An end cap is needed to hide the retaining screw in a micrometer's ratchet knob and to come off again for service. The knob's end face, taken as datum, is 10.1 mm across and has a 6.5 mm bore 2.1 mm deep; in it lie a 5 mm washer, whose top is 1.8 mm down, and a 4 mm screw head that comes to 0.2 mm below the face. The cap must also cover a moulding scar in a shallow pocket that reaches 4.6 mm from the centre; it sees only fingertips and oil, at 20,000 a year.

With no load to carry, the cap can hold by its own softness, so it needs neither glue nor a snap edge in the knob. It is moulded in TPE.

A ring 6.95 mm across is squeezed by 0.45 mm into the 6.5 mm bore. Its tip narrows to 6.4 mm to start easily. The ring is hollow, 5.2 mm inside, so it passes the 4 mm screw head and can give as it goes in. At 1.6 mm long it stops 0.2 mm above the washer.

The disc is 9.8 mm across, which covers the scar's pocket by 0.3 mm and stays inside the knob's edge. It is 1.1 mm thick with a 0.7 mm round at the rim. The price of this simple fit is an end that feels softer than the knob.

The part in CadQuery (millimetres):

```python
"""Knob cap."""

import cadquery as cq

KNOB_DS = (11.8, 10.1)
CAP_T = 1.1
CAP_BORE, CAP_SPIGOT, CAP_RING, CAP_SQUEEZE = 6.5, 1.6, 5.2, 0.45

spigot = CAP_BORE + CAP_SQUEEZE  # a soft ring, squeezed into the knob

# (diameter, station)
profile = [
    (0, 0),
    (CAP_RING, 0),
    (CAP_RING, -CAP_SPIGOT),
    (CAP_BORE - 0.1, -CAP_SPIGOT),
    (spigot, 0.4 - CAP_SPIGOT),
    (spigot, 0),
    (KNOB_DS[1] - 0.3, 0),
    (KNOB_DS[1] - 0.4, CAP_T),
    (0, CAP_T),
]

result = (
    cq.Workplane("XZ")
    .polyline([(d / 2, z) for d, z in profile])
    .close()
    .revolve(360, (0, 0, 0), (0, 1, 0))
    .faces(">Z")
    .edges()
    .fillet(0.7)
)
```
